This carrier links the two stages of a planetary gearbox: it is driven by three planet pins and drives the next sun. Take the face under the input planets as datum and measure forwards.

- Three pins with 3.02 mm ends enter from the datum side, 2.8 mm deep, equally spaced at 18.9 mm radius.
- The closing plate of the next stage begins at 3.4 mm and has a 20 mm hole.
- The next sun has a 10.00 mm bore, a 15.05 mm root circle and a length of 12.2 mm. Its front end lies at 15.2 mm.
- The flat face of the output carrier lies at 15.5 mm and stops forward drift.
- The ring's tooth tips leave 49.2 mm all round.

Peak torque is 2.2 N m, speed up to 1,433 rpm, in grease. There are no bearings; the part centres itself between the gears. Yearly need: 3,000.

A disc with a stub does the whole job, so it is turned from one piece of 42CrMo4. The disc is 46 mm across, which clears the ring's teeth by 1.6 mm, and 3 mm thick, which leaves 0.4 mm to the closing plate.

The sun is pressed on the stub. Ground to 10.02 mm, the stub has 0.02 mm interference and about 117 MPa of pressure; at a friction of 0.1 that holds roughly 20 N m against 2.2.

The stub is 12.4 mm long, 0.2 more than the sun. Its end therefore touches the output carrier first, close to the axis, and the gear's end face never rubs. The free gap there is 0.1 mm.

The three pin holes are reamed to 3 mm for a press fit and go right through. A 0.2 mm countersink starts each pin straight.

The model, in CadQuery:

```python
"""First carrier. z = 0 is the disc's front face and z points to the rear: the brief's datum is z = 3, and forwards is -z."""

import cadquery as cq

PRESS = 0.02  # interference of the suns, ground on both sides
LEAD = 0.3  # lead-in chamfer
MODULE = 0.7
RING_TEETH = 72
PLANETS = 3
WASHER_T = 0.2
END_PLAY = 0.1
CARRIER_D = 46


class Stage:
    """The sizes of one planetary stage; y is the carrier's face, measured from the gearbox's mounting face, and does not shape this part."""

    def __init__(self, sun, width, y, carrier_t, race_d, pin_d, press, bore, plate_bore):
        self.sun, self.width, self.y, self.carrier_t = sun, width, y, carrier_t
        self.race_d, self.pin_d, self.press, self.bore, self.plate_bore = race_d, pin_d, press, bore, plate_bore
        self.planet = (RING_TEETH - sun) // 2
        self.orbit = MODULE * (sun + self.planet) / 2
        self.ratio = 1 + RING_TEETH / sun
        self.span = width + 2 * (WASHER_T + END_PLAY)
        self.planet_y = y + WASHER_T + END_PLAY


INPUT = Stage(sun=36, width=7, y=41, carrier_t=3, race_d=4, pin_d=3, press=0.02, bore=7, plate_bore=28)
SECOND_SUN_L, SECOND_SUN_BORE = 12.2, 10

STUB_L = SECOND_SUN_L + 0.2  # its end is the thrust button against the output carrier

stub = (
    cq.Workplane("XY")
    .circle((SECOND_SUN_BORE + PRESS) / 2)
    .extrude(-STUB_L)
    .faces("<Z")
    .edges()
    .chamfer(0.6)
)

carrier = (
    cq.Workplane("XY")
    .circle(CARRIER_D / 2)
    .extrude(INPUT.carrier_t)
    .edges("%CIRCLE")
    .chamfer(LEAD)
    .union(stub)
    .faces(">Z")
    .workplane(origin=(0, 0, 0))
    .polarArray(INPUT.orbit, 0, 360, PLANETS)
    .cskHole(INPUT.pin_d, INPUT.pin_d + 0.4, 90)
)

result = carrier
```
